On top of a laboratory chiller, a hose nozzle swivels in a fixed port. This part keeps the nozzle from pulling out and still lets it turn by hand. Heights in mm from the port's seat on the deck:

- Port: M18 × 1.5 male thread from 4 to 18, its top face at 18. Below the thread is a hexagonal shoulder, 22 across flats and 24 across its rounded corners, its upper face at 4.
- Nozzle: a flange 15 in diameter and 2 thick rests on the port's top. Above it a 10.5 mm shank passes out.
- The flange needs 0.2 to 0.4 of axial play however hard the part is tightened.
- A 100 N pull on the hose tilts the flange, which then presses up at one edge with about 300 N.
- Water, glycol, -15 °C to room temperature; tightened by hand.
- Quantity: 2,000 a year.

The play must not depend on the user's hand, so the collar bottoms on the port's shoulder at 4 mm. Its ceiling is at 20.3 mm, 0.3 mm above the flange.

It is moulded in PP, a copolymer that stays tough in the cold; 2,000 a year repay a mould. The 18 mm bore carries the thread. The outside is 24.4 mm at the rim and tapers by 1° for release, which leaves a wall of about 3 mm all round, close to the 2.7 mm ceiling, so it cools evenly.

The ceiling takes the 300 N. Spread over a third of the 18 mm circle, the shear is 300/(19 × 2.7) = 6 MPa, which PP carries. Its hole is 10.8 mm, 0.3 mm over the shank.

Four notches, 2.5 mm wide and 1 mm deep, cross the lower rim. Teeth in the mould hold the collar by them while the threaded core unscrews. The top edge is rounded by 1 mm for the fingers.

The part in CadQuery (millimetres):

```python
"""Collar. Seats on the port's hexagon and leaves the nozzle's flange free to turn."""

import cadquery as cq

PORT_HEX_H = 4
CAP_D, CAP_TOP, COLLAR_BORE = 24, 23, 10.8
CAP_THREAD = 18
PORT_TOP = 18
NOZZLE_FLANGE = (15, 2)
NOZZLE_PLAY = 0.3
CAP_CEILING = PORT_TOP + NOZZLE_FLANGE[1] + NOZZLE_PLAY


def collar_notches():  # teeth in the mould enter them and hold the collar while its core unscrews
    return (
        cq.Workplane("XY", origin=(0, 0, PORT_HEX_H))
        .polarArray(CAP_THREAD / 2, 45, 360, 4)
        .rect(8, 2.5)
        .extrude(1)
    )


collar = (
    cq.Workplane("XY", origin=(0, 0, PORT_HEX_H))
    .circle(CAP_D / 2 + 0.2)
    .extrude(CAP_TOP - PORT_HEX_H, taper=1)
    .faces(">Z")
    .edges()
    .fillet(1)
    .cut(cq.Workplane("XY").circle(CAP_THREAD / 2).extrude(CAP_CEILING))
    .faces(">Z")
    .workplane(origin=(0, 0, CAP_TOP))
    .hole(COLLAR_BORE)
    .cut(collar_notches())
)

result = collar
```
